- This is the main member of a hand-pushed jib, with a trolley track along its underside.
- Datum: the slew axis, and the track's underside.
- Root: an upright post, 100 mm square, centred on the slew axis. The jib rises 0.35° toward its tip.
- Track: 65 mm wide, its top 60 mm above the datum.
- Tip: a flat cover at 4000 mm.
- Above: two 40 mm square bracing tubes come down from the post and meet the top face at 1790 and 3580 mm.
- Swing buffers, 50 mm in diameter, press on either side 85 mm from the slew axis, at heights of 92 and 148 mm.
- Plug: an M12 bolt in one side, at half the beam's height, 530 mm from the slew axis.
- Load: 3.7 kN, rolling out to 3794 mm.
- Width: up to 100 mm.
- Indoors; 200 a year.

A closed tube resists the twist of a swinging load and needs little more than saw cuts. I choose 120 x 80 x 6 in S355.

The 80 mm width leaves 7.5 mm beside the track on each side, room for a weld. The 120 mm side spans both swing buffers, which reach from 67 to 173 mm where the beam reaches from 60 to 180.

If the bracing carried nothing, the root would see 3.7 kN x 3.74 m = 13.8 kN m from the load and 0.88 kN x 1.97 m = 1.7 kN m from the 90 kg of beam and track. Together that is 15.5 kN m, about 230 N/mm², still well below the yield of S355. The bracing is there for stiffness.

The root is cut at 0.35°, so the beam sets its own rise when it is pushed against the upright post. The tip is cut square, and the length on the axis is 3949 mm. One side has an M12 hole for a plug, 479 mm from the root.

The part in FreeCAD (millimetres):

```python
"""Box beam; z runs along its axis from the root to the tip, and x is up. The origin lies 50.7 mm from the slew axis and 120 mm above the track's underside."""

import FreeCAD as App
import Part
from FreeCAD import Vector
from math import cos, radians, tan

POST_W = 100
JIB_L = 4000
CAMBER = 0.35  # the tip is set up by 0.6%; the rated load tilts the track down by 0.2% at the root and 1% at the tip
TRACK_H = 60
BOX_W, BOX_H, BOX_WALL = 80, 120, 6
BOX_MID = TRACK_H + BOX_H / 2
BOX_PLUG_X, BOX_PLUG_M = 530, 12


def through(shape, at, into, d, depth):
    return shape.cut(Part.makeCylinder(d / 2, depth, at, into))


def block(w, h, r, z0, z1):
    box = Part.makeBox(w, h, z1 - z0, Vector(-w / 2, -h / 2, z0))
    corners = [e for e in box.Edges if e.BoundBox.ZLength > (z1 - z0) / 2]
    return box.makeFillet(r, corners)


def tube(w, h, wall, z0, z1):
    """A cold-formed hollow section along z, with corners of twice its wall."""
    r = 2 * wall
    return block(w, h, r, z0, z1).cut(block(w - 2 * wall, h - 2 * wall, r - wall, z0, z1))


def mitre(shape, z, angle):
    """A saw cut through the axis at z, which rises with x by angle."""
    waste = Part.makeBox(400, 400, 200, Vector(-200, -200, z - 200))
    waste.rotate(Vector(0, 0, z), Vector(0, 1, 0), -angle)
    return shape.cut(waste)


def post_face(z):
    """Where the upright root post meets the cambered jib at the height z."""
    return POST_W / 2 / cos(radians(CAMBER)) + z * tan(radians(CAMBER))


BOX_X = post_face(BOX_MID)
BOX_L = JIB_L - BOX_X
BOX_PLUG = Vector(0, BOX_W / 2, BOX_PLUG_X - BOX_X)

beam = tube(BOX_H, BOX_W, BOX_WALL, -BOX_WALL, BOX_L)
beam = mitre(beam, 0, CAMBER)
beam = through(beam, BOX_PLUG, Vector(0, -1, 0), BOX_PLUG_M, BOX_WALL)

result = beam
Part.show(result)
```
